This housing holds a lens cell between a stepper's frame, mask, wafer and mirror. In mm, X runs from the mask end, Y the frame face, Z mid-height. Frame: M8 at X 50.5, Z 0 and X 131.5, Z ±40; 10.4 purge hole at X 21. The optical axis leaves at X 186, Y 65.5, sloping 15 degrees toward the frame. There the mirror tube takes a 112 spigot, 6 long, with three M4 and a 4 pin on a 101 circle. The cell seats square to the axis, 75 before that exit: 89.97 spigot, 6 long from the flange, then an 88 brim, 6 long with its screw heads; 91 x 100 flange, 5.5 thick, on a 2 shim, 108 wide; four M4 on a 75 square; two M3 set screws at its Z -50 edge, 54 apart. The beam needs 87. A 101.6 mask enters to X 92; its guide has 4 mm pins at Y 90.5, Z ±59.5, between M4s 40 apart. The wafer sweeps at Y 132. Forty yearly, clean room, 560 N shocks.

Frame, lens and mirror must stay in line, so I make one piece without joints. At forty a year no pattern pays: I mill it from solid 6061-T6, relieve it after roughing, finish it and anodise it black, with fits and threads masked.

The body is 180 x 131 x 127 mm, which leaves the back 1 mm under the wafer. A bay 111 mm wide and 95 mm deep, open at the end and back, gives the mask 4.7 mm each side and leaves 8 mm side walls for the guide's holes. Its 12 mm corners let a stout cutter reach the floor.

The slanted pad, 90 mm register and four M4 holes share one tilted set-up, so the cell sits square. The pad is 110 mm wide, which puts those holes 17.5 mm from the walls for tool room. An 89 mm passage follows the axis out through the collar.

The model, in CadQuery:

```python
"""Block. It lies along X, with the middle of its open end at the origin."""

from math import cos, radians, sin, tan
import cadquery as cq

LENGTH, DEPTH, HEIGHT = 180, 131, 127
EDGE = 0.8
LEAD_IN = 0.5
PORT_D, PORT_X = 10.4, 21
MOUNT_D = 8
MOUNT_CORE = 6.8
MOUNT_SINK = 8.2
MOUNT_X, PAIR_X, PAIR_SPAN = 50.5, 131.5, 80
MOUNTS = [(MOUNT_X, 0), (PAIR_X, PAIR_SPAN / 2), (PAIR_X, -PAIR_SPAN / 2)]
MOUNT_TAPPED, MOUNT_DRILLED = 16, 20
WALL, PORT_WALL = 8, 4.5
BAY_W, BAY_DEPTH, MOUTH_DEPTH, BAY_R = 111, 95, 36, 12  # open to the back; a 101.6 reticle slides in
PASSAGE_D, REGISTER_D, REGISTER_DEPTH = 89, 90, 5  # way to the mirror; H7 register for the cell
PAD_L, PAD_W = 148, 110  # slanted face that the cell is screwed to
COLLAR_D, COLLAR_PROUD = 112, 6  # h7; it centres the machine's mirror tube
SCREW_D = 4
SCREW_CORE = 3.3
SCREW_TAPPED = 10
SCREW_DRILLED = 13
SCREW_SPAN = 75
SMALL_D = 3
TRIM_SPAN = 54
DATUM_D, DATUM_CORE, DATUM_REAMED, DATUM_DRILLED = 4, 3.8, 8, 10
TUBE_CIRCLE, TUBE_COUNT = 101, 3
TUBE_DATUMS = [(0, TUBE_CIRCLE / 2)]
GUIDE_Y, GUIDE_SPAN = 25, 40
GUIDE_DATUMS = [(GUIDE_Y, side * (HEIGHT + BAY_W) / 4) for side in (1, -1)]
GUIDE_SCREWS = [(y + side * GUIDE_SPAN / 2, z) for y, z in GUIDE_DATUMS for side in (1, -1)]
TILT = 15  # of the reticle and wafer planes to the optical axis
SEAT_TO_BACK = 36.5  # from the back face down to the middle of the cell's lens seat, on the optical axis
SEAT_Y = DEPTH / 2 - SEAT_TO_BACK
SEAT = cq.Plane(
    origin=(LENGTH + COLLAR_PROUD - SEAT_Y / tan(radians(TILT)), SEAT_Y, 0),
    xDir=(sin(radians(TILT)), cos(radians(TILT)), 0),
    normal=(cos(radians(TILT)), -sin(radians(TILT)), 0),
)
PAD_Z = 37
SHIM_T = 2
FLANGE_H = 100
FLANGE_T = 5.5
FLANGE_TOP = PAD_Z - SHIM_T
FLANGE_Z = FLANGE_TOP - FLANGE_T
TRIMS = [
    SEAT.toWorldCoords((side * TRIM_SPAN / 2, -FLANGE_H / 2, FLANGE_Z + FLANGE_T / 2)) for side in (1, -1)
]


def bay(front_wall):
    """Centre, length, width and corner radius of a pocket that leaves this wall and runs out at the back."""
    return (front_wall + 2 * BAY_R) / 2, DEPTH - front_wall + 2 * BAY_R, BAY_W, BAY_R


def rounded(length, width, radius):
    """Rectangle with rounded corners."""
    return cq.Sketch().rect(length, width).vertices().fillet(radius)


pad = cq.Workplane(
    cq.Plane(
        origin=SEAT.toWorldCoords((0, 0, PAD_Z)),
        xDir=(sin(radians(TILT)), cos(radians(TILT)), 0),
        normal=(-cos(radians(TILT)), sin(radians(TILT)), 0),
    )
)
collar_face = cq.Workplane("YZ", origin=(LENGTH + COLLAR_PROUD, 0, 0))
open_end = cq.Workplane(cq.Plane(origin=(0, 0, 0), xDir=(0, 1, 0), normal=(-1, 0, 0)))
front = cq.Workplane("XZ", origin=(0, -DEPTH / 2, 0))

block = (
    cq.Workplane("XY")
    .box(LENGTH, DEPTH, HEIGHT, centered=(False, True, True))
    .edges("|X")
    .chamfer(EDGE)
    .faces("|X")
    .edges()
    .chamfer(EDGE)
)
collar = cq.Workplane("YZ", origin=(LENGTH, 0, 0)).circle(COLLAR_D / 2).extrude(COLLAR_PROUD)
block = block.union(collar.faces(">X").edges().chamfer(EDGE))

for (centre, *outline), depth in ((bay(WALL), BAY_DEPTH), (bay(PORT_WALL), MOUTH_DEPTH)):
    block = block.cut(
        cq.Workplane("YZ", origin=(0, centre, 0)).placeSketch(rounded(*outline)).extrude(depth)
    )
block = block.cut(
    cq.Workplane(pad.plane).placeSketch(rounded(PAD_L, PAD_W, BAY_R)).extrude(BAY_DEPTH)
)

block = (
    block.copyWorkplane(pad)
    .pushPoints([(0, 0)])
    .hole(PASSAGE_D)
    .pushPoints([(0, 0)])
    .cskHole(REGISTER_D, REGISTER_D + 2 * LEAD_IN, 90, REGISTER_DEPTH)
    .rarray(SCREW_SPAN, SCREW_SPAN, 2, 2)
    .cboreHole(SCREW_CORE, SCREW_D, SCREW_TAPPED, SCREW_DRILLED)
)
block = (
    block.copyWorkplane(collar_face)
    .polarArray(TUBE_CIRCLE / 2, 180, 360, TUBE_COUNT)
    .cboreHole(SCREW_CORE, SCREW_D, SCREW_TAPPED, SCREW_DRILLED)
    .pushPoints(TUBE_DATUMS)
    .cboreHole(DATUM_CORE, DATUM_D, DATUM_REAMED, DATUM_DRILLED)
)
block = (
    block.copyWorkplane(open_end)
    .pushPoints(GUIDE_SCREWS)
    .cboreHole(SCREW_CORE, SCREW_D, SCREW_TAPPED, SCREW_DRILLED)
    .pushPoints(GUIDE_DATUMS)
    .cboreHole(DATUM_CORE, DATUM_D, DATUM_REAMED, DATUM_DRILLED)
)
block = block.cut(
    cq.Workplane("XY", origin=(0, 0, -FLANGE_H / 2))
    .pushPoints([(at.x, at.y) for at in TRIMS])
    .circle(SMALL_D / 2)
    .extrude(-(HEIGHT - FLANGE_H) / 2)
)
block = (
    block.copyWorkplane(front)
    .pushPoints([(PORT_X, 0)])
    .hole(PORT_D, WALL)
    .pushPoints(MOUNTS)
    .hole(MOUNT_CORE, MOUNT_DRILLED)
    .pushPoints(MOUNTS)
    .cskHole(MOUNT_D, MOUNT_SINK, 90, MOUNT_TAPPED)
)

result = block
```
